This block brings pump oil into a row of valve bases and turns four returning lines back into the first base. Datum: x from the centre plane, z from the mounting face, depth from the joint face.

- Pump line: 1/4 NPT male fitting, on the side opposite the joint.
- Joint: the base is flat, its top at z = 28.6 mm, with 2.4 mm mouths. This block holds nine 3×1 mm O-rings.
- Supply leaves at x/z 0/23.5.
- On each side, link ±2.9/17.2 to ±11.7/17.2, and ±11.7/6.7 to ±17.5/11.2.
- Three 1/4-28 UNF tie rods screw in at ±32/20.7 and 0/8.2, each pulling up to 9.3 kN.
- Two 1/4 inch mounting bolts, vertical, at x = ±22.2, depth 10.35 mm.
- 241 bar in every line; coolant splash.
- 5,000 a year.

Four lines have to turn round inside the block without leaking. On each side I drill one leg straight and the other slanted from its own mouth, so that they meet about 9 mm deep and need no closing plugs. That suits a block milled from bright 11SMnPb30 bar and zinc plated.

The inlet thread can't sit on the supply line: centred at 23.5 mm, its 13.25 mm diameter would break through the top at 28.6 mm. I lower it to 19.9 mm. The supply drilling still opens into the thread's flat floor, and 1.9 mm of wall remains to the middle rod's thread.

The block is 22.6 mm thick, and the rod threads run right through it. The O-rings lie in 5 mm recesses, 0.8 mm deep, for 20% squeeze. The inlet core is 11.6 mm, slightly large, so the fitting needs sealant.

The part in CadQuery (millimetres):

```python
"""Inlet block. y runs from mid-thickness: the joint face is at y = -11.3, the inlet face at +11.3."""

from math import radians, tan
import cadquery as cq

ROD_THREAD_D = 6.35  # 1/4-28 UNF
INLET_THREAD_D, INLET_THREAD_PITCH, INLET_THREAD_CORE = 13.25, 1.411, 11.6  # 1/4-18 NPSF, 13.24 to 13.46; its core is 0.15 over the limit, so the fitting takes sealant
TAP_ROOM = 1.55  # pitches left under the tap
WIDTH, PITCH, END_THICK, DECK = 76.2, 23.4, 22.6, 28.6
EDGE = 0.4
SIDES = (1, -1)
END_Y = 1.5 * PITCH + END_THICK / 2
MOUNT_D, MOUNT_ACROSS, MOUNT_ALONG = 7.15, 44.4, 90.9
ROD_X, ROD_HIGH, ROD_LOW = 32, 20.7, 8.2
RODS = [(ROD_X, ROD_HIGH), (0, ROD_LOW), (-ROD_X, ROD_HIGH)]
INLET_Z, INLET_DEEP = 19.9, 15
OUTLET_Z = 11.2
GALLERY = 2.4
PASSAGE = 2.0
DRILL_POINT = 140
CONTROL_X = 11.7
DELIVERY_X = 17.5
SUPPLY_Z, CONTROL_Z, RETURN_X, RETURN_Z = 23.5, 17.2, 2.9, 6.7
SUPPLY = (0, SUPPLY_Z)  # x and z on the stack faces
CONTROL = {s: (s * CONTROL_X, CONTROL_Z) for s in SIDES}
DELIVERY = {s: (s * DELIVERY_X, OUTLET_Z) for s in SIDES}
CONTROL_BACK = {s: (s * RETURN_X, CONTROL_Z) for s in SIDES}
DELIVERY_BACK = {s: (s * CONTROL_X, RETURN_Z) for s in SIDES}
GALLERIES = [SUPPLY, *CONTROL_BACK.values(), *DELIVERY_BACK.values()]
RELAYS = [*CONTROL.values(), *DELIVERY.values()]  # from one station to the next
TURN_DEEP = 9
OVERRUN = 1.5
RECESS = 5
GLAND = 0.8
Y = cq.Vector(0, 1, 0)


def drilling(at, way, d, depth, lead=0):
    r = d / 2
    point = r / tan(radians(DRILL_POINT / 2))
    across = cq.Plane(at, normal=way).xDir
    return (
        cq.Workplane(cq.Plane(at, across, across.cross(way)))
        .polyline([(0, -lead), (r, -lead), (r, depth), (0, depth + point)])
        .close()
        .revolve(360, (0, 0, 0), (0, 1, 0))
    )


def passage(start, end):
    """A slanted one is drilled through a jig's bush."""
    run = end - start
    return drilling(start, run.normalized(), PASSAGE, run.Length, lead=OVERRUN)


def turn_back(first, second, depth, recess):
    """A straight and a slanted passage that meet inside a block, and so need no closure."""
    face = -END_THICK / 2
    mouth = cq.Vector(first[0], face, first[1])
    start = cq.Vector(second[0], face + recess, second[1])
    return drilling(mouth, Y, GALLERY, depth + OVERRUN).union(passage(start, mouth + Y * depth))


face = END_THICK / 2
stack_face = cq.Workplane("XZ", origin=(0, -face, 0))
inlet_face = cq.Workplane("XZ", origin=(0, face, 0))

block = (
    cq.Workplane("XY")
    .box(WIDTH, END_THICK, DECK, centered=(True, True, False))
    .edges()
    .chamfer(EDGE)
)

# mounting holes
mount_y = MOUNT_ALONG / 2 - END_Y
block = block.cut(
    cq.Workplane("XY")
    .pushPoints([(s * MOUNT_ACROSS / 2, mount_y) for s in SIDES])
    .circle(MOUNT_D / 2)
    .extrude(DECK)
)

# O-ring recesses
block = block.cut(stack_face.pushPoints(GALLERIES + RELAYS).circle(RECESS / 2).extrude(-GLAND))

# inlet
inlet_thread_deep = round(INLET_DEEP - TAP_ROOM * INLET_THREAD_PITCH, 2)
block = block.cut(inlet_face.center(0, INLET_Z).circle(INLET_THREAD_CORE / 2).extrude(INLET_DEEP))
block = block.cut(inlet_face.center(0, INLET_Z).circle(INLET_THREAD_D / 2).extrude(inlet_thread_deep))

# supply
block = block.cut(drilling(cq.Vector(0, -face, SUPPLY_Z), Y, GALLERY, END_THICK - INLET_DEEP + OVERRUN))

# tie rod threads
block = block.cut(stack_face.pushPoints(RODS).circle(ROD_THREAD_D / 2).extrude(-END_THICK))

for s in SIDES:  # the return galleries turn into the first station
    block = block.cut(turn_back(CONTROL[s], CONTROL_BACK[s], TURN_DEEP, GLAND))
    block = block.cut(turn_back(DELIVERY_BACK[s], DELIVERY[s], TURN_DEEP, GLAND))

result = block
```
